A sensor board in a servo motor has to stand at a fixed height over a spinning code disc, centred on the shaft. This piece carries it. z = 0 is the metal base; angles run counter-clockwise seen from the board.

- Base: register bore 65, 5 deep; M3 threads on a 58 circle at 90°, 210° and 340°; a hole 2.1 across and 2 deep at radius 30.5, 10°.
- Board: 66 across, 1.6 thick, underside at z = 14.5. It has 3.2 mm holes over the threads and 2 mm holes at radius 30.5, 10° and 170°.
- M3 × 25 screws clamp board and spacer to the base.
- The disc, 44 across, turns inside.
- Up to about 105 °C, electrically insulating, flame-retardant.
- Board and spacer must fit one way only.
- 20,000 a year.

Height, centring and angle all come from one moulding, so nothing needs adjusting at assembly. PBT with 30% glass stays stiff at 105 °C, insulates, and is available in a V0 grade.

The body is a ring 14.5 mm high with a 2 mm wall. It is 64.8 mm across at the foot, which leaves 0.1 mm a side in the register, and it narrows upward for draft. Three 6.4 mm posts take the screws, so the clamping force runs straight down through them. Their inner sides stay 3.8 mm clear of the disc.

Two 1.9 mm pegs on top locate the board, and one underneath enters the base's hole and sets the angle. The screws' uneven spacing rules out any other position.

The mould parts at the foot, with the gate at the rim. A flat 0.5 mm deep there keeps the gate's stub from touching the register and pushing the ring off centre.

The model, in FreeCAD:

```python
"""Encoder spacer. z = 0 stands on the base; +z points to the board.

BOARD_SCREWS and BOARD_PEGS are laid out as seen from the base; the model reverses their y, which gives the angles seen from the board.
"""

import FreeCAD as App
import Part
from FreeCAD import Vector
from math import atan2, cos, degrees, hypot, radians, sin, tan

DRAFT, BLEND = 1.5, 0.6  # default draft in degrees, which every call below replaces with its own; fillet radius
CLEAR = {3: 3.4, 4: 4.5, 5: 5.5}
SPACER_SEAT_D = 65
BOARD_T = 1.6
SPACER_H = 14.5
SPACER_WALL = 2
BOARD_PCD = 58
GATE_FLAT = 0.5  # on the spacer's rim: it keeps the gate's stub clear of the register
PEG_D = 1.9


def polar(r, angle):
    return r * cos(radians(angle)), r * sin(radians(angle))


def slope(depth, angle=DRAFT):
    return abs(depth) * tan(radians(angle))


BOARD_SCREWS = [polar(BOARD_PCD / 2, a) for a in (20, 150, 270)]  # uneven, so that spacer and board fit one way only
BOARD_PEGS = [polar(BOARD_PCD / 2 + 1.5, a) for a in (-10, 190)]
SPACER_KEY = BOARD_PEGS[0]  # a peg under the spacer clocks it to the base


def posts(points, z, d, length, draft=DRAFT, down=False):
    """Bosses or core pins from z, which narrow along their length."""
    shapes = []
    for x, y in points:
        post = Part.makeCone(d / 2, d / 2 - slope(length, draft), length, Vector(x, y, z), Vector(0, 0, -1 if down else 1))
        # the seam faces outwards, where the wall buries it
        post.rotate(Vector(x, y, z), Vector(0, 0, 1), degrees(atan2(y, x)))
        shapes.append(post)
    return shapes


def wall_corners(shape, points, d):
    """The upright edges where bosses of diameter d meet the inside of the wall."""
    edges = []
    for e in shape.Edges:
        if e.BoundBox.ZLength < 1:
            continue
        c = e.CenterOfMass
        on_wall = abs(hypot(c.x, c.y) - (r - SPACER_WALL - 0.1)) < 0.15
        if on_wall and any(hypot(c.x - x, c.y - y) < d / 2 for x, y in points):
            edges.append(e)
    return edges


r = SPACER_SEAT_D / 2 - 0.1
screws = [(x, -y) for x, y in BOARD_SCREWS]
pegs = [(x, -y) for x, y in BOARD_PEGS]

part = Part.makeCone(r, r - slope(SPACER_H, 0.7), SPACER_H)
part = part.cut(Part.makeCone(r - SPACER_WALL - 0.2, r - SPACER_WALL, SPACER_H))
# the seams go where a peg's boss and the gate flat remove them
part.rotate(Vector(0, 0, 0), Vector(0, 0, 1), 8)

part = part.fuse(posts(screws, 0, 6.4, SPACER_H, 0.7)).removeSplitter()
part = part.makeFillet(BLEND, wall_corners(part, screws, 6.4))
part = part.cut(posts(screws, SPACER_H, CLEAR[3] + 0.2, SPACER_H, 0.6, down=True))

part = part.fuse(posts(pegs, 0, 3.4, SPACER_H, 0.7)).removeSplitter()
part = part.makeFillet(BLEND, wall_corners(part, pegs, 3.4))

part = part.fuse(
    posts(pegs, SPACER_H, PEG_D, BOARD_T, 3)
    + posts([(SPACER_KEY[0], -SPACER_KEY[1])], 0, PEG_D, BOARD_T, 3, down=True)
).removeSplitter()

flat = [(r - GATE_FLAT, 0), (r + 1, 0), (r + 1, SPACER_H), (r - GATE_FLAT - slope(SPACER_H, 0.7), SPACER_H)]
flat_face = Part.Face(Part.makePolygon([Vector(x, -r, z) for x, z in flat + flat[:1]]))
part = part.cut(flat_face.extrude(Vector(0, 2 * r, 0)))

result = part
Part.show(result)
```
